- Joins a lead to the start switch of a pump motor. The same part serves both ends of the switch's insulating board.
- Datum: the board's upper face, midway between two 3 mm rivets. They stand 8 mm apart on a line parallel to the board's long edges, which lie 11 mm to one side and 5 mm to the other. The board is 2.5 mm thick.
- The lead ends in a female connector for a 6.3 x 0.8 mm blade, pushed on from below.
- At the 11 mm edge, earthed metal lies 6 mm above the datum face. Past that edge, room is free to 25 mm from the rivet line and 30 mm down.
- Under the board runs a live spring leaf, 12 mm wide and centred on the rivet line.
- Current: 6 A for under a second, up to ten times an hour, inside a closed motor.
- 6,000 a year.

The connector comes from below, where board and leaf are in the way. The terminal therefore runs out over the 11 mm edge and turns down 90 degrees. Its blade clears that edge by 1.6 mm and the live leaf by 6.6 mm, and 9.5 mm of it hangs below the board for the connector.

It is laser-cut from 0.8 mm brass C260, ground to a bevel at the tip and bent once, so the sheet gives the blade's thickness directly. Brass conducts well and takes the 0.8 mm inside radius. In the 6.3 mm wide blade, 6 A / (6.3 x 0.8 mm²) is 1.2 A/mm².

The foot is 17 x 9 mm with round ends and two 3.1 mm holes. Two rivets stop it turning when the lead is pulled sideways. The blade stands midway between them.

Pulling the connector off presses the arm onto the board. Pushing it on lifts the arm, which then needs a thin tool in the 5.2 mm above it.

The tip of a square, plain blade could catch in the connector's mouth, and friction alone would hold the connector on. The tip therefore has its corners cut 1 mm at 45 degrees and each face bevelled by 0.2 mm over the last 1 mm, so that its end is 0.4 mm thick. The connector's dimple snaps into a 1.8 mm hole, centred 3.9 mm from the tip. Beside that hole 6 A / (4.5 x 0.8 mm²) is 1.7 A/mm², which is still low.

The part in CadQuery (millimetres):

```python
"""Switch terminal."""

import cadquery as cq

RIVET_D = 3
RIVET_PITCH = 8
RIVET_EDGE = 4.5
TAB_W, TAB_T, TAB_X, TAB_H = 6.3, 0.8, 13, 12  # 6.3 x 0.8 quick-connect tab
TIP_L, TIP_BEVEL = 1, 0.2  # the tip's corners and faces are cut back to guide the connector on
DIMPLE_D, DIMPLE_Z = 1.8, 3.9  # hole for the connector's dimple, and its centre from the tip

tab = (
    cq.Workplane("XZ")
    .polyline(
        [
            (0, 0),
            (TAB_X - TAB_T / 2, 0),
            (TAB_X - TAB_T / 2, TIP_L - TAB_H),
            (TAB_X - TAB_T / 2 + TIP_BEVEL, -TAB_H),
            (TAB_X + TAB_T / 2 - TIP_BEVEL, -TAB_H),
            (TAB_X + TAB_T / 2, TIP_L - TAB_H),
            (TAB_X + TAB_T / 2, TAB_T),
            (0, TAB_T),
        ]
    )
    .close()
    .extrude(TAB_W / 2, both=True)
    .edges(cq.selectors.NearestToPointSelector((TAB_X - TAB_T / 2, 0, 0)))
    .fillet(TAB_T)
    .edges("|Y and >X and >Z")
    .fillet(2 * TAB_T)
    .cut(  # the tip's corners, at 45 degrees, and the dimple's hole
        cq.Workplane("YZ")
        .pushPoints([(-TAB_W / 2, -TAB_H), (TAB_W / 2, -TAB_H)])
        .polygon(4, 2 * TIP_L)
        .pushPoints([(0, DIMPLE_Z - TAB_H)])
        .circle(DIMPLE_D / 2)
        .extrude(2 * TAB_X)
    )
)

plate = (
    cq.Workplane("XY")
    .slot2D(RIVET_PITCH + 2 * RIVET_EDGE, 2 * RIVET_EDGE, 90)
    .extrude(TAB_T)
)

result = (
    plate.union(tab)
    .faces(">Z")
    .workplane(origin=(0, 0, 0))
    .rarray(1, RIVET_PITCH, 1, 2)
    .hole(RIVET_D + 0.1)
)
```
